On top of a small knife drive, a greased crank mechanism works in a round chamber 29 mm across. We need its cover. The body's top face is 48 mm wide and 69 mm deep, with the chamber's centre 34 mm from the front edge and M3 threads 19.5 mm to its left and right. The highest moving part stops 3.9 mm below that face. Leather dust must stay out and grease in; there is no pressure, and a fitter opens it to grease the parts. The unit rides on a fast carriage, so spare grams are unwelcome. 200 a year.

Nothing pushes on this cover, so a flat plate on the two threads does it. I cut it from 2 mm aluminium 5052, stiff enough to lie flat between screws 39 mm apart and only about 10 g in weight.

It is as wide as the body, 48 mm, because the screws sit near the sides. Front to back 40 mm is enough: that overlaps the 29 mm chamber by 5.5 mm at each edge, and the rest of the top face needs no cover.

The moving parts stay 3.9 mm below, so the underside can be plain, without a dome or a spacer. Corners have a 3 mm radius, since hands come here with a grease gun. The laser cuts outline and both clearance holes in one pass, and no folding follows.

CAD program (FreeCAD, mm):

```python
"""Knife lid. x = y = 0 is the chamber's centre and -y the front; the body's top face, on which the lid lies, is at z = 140."""

import FreeCAD as App
import Part
from FreeCAD import Vector

CLEARANCE = {2.5: 2.9, 3: 3.4, 4: 4.5, 5: 5.5, 6: 6.6, 8: 9, 10: 11}  # ISO 273 medium
THICK = 2
CASE_HALF = 24
CASE_ZS = (78, 140)


def pair(pitch, middle=0):
    return (middle - pitch / 2, middle + pitch / 2)


lid = Part.makeBox(2 * CASE_HALF, 40, THICK, Vector(-CASE_HALF, -20, CASE_ZS[1]))
lid = lid.makeFillet(3, [e for e in lid.Edges if e.BoundBox.ZLength > THICK / 2])
for x in pair(39):
    lid = lid.cut(Part.makeCylinder(CLEARANCE[3] / 2, THICK + 2, Vector(x, 0, CASE_ZS[1] - 1)))

result = lid
Part.show(result)
```
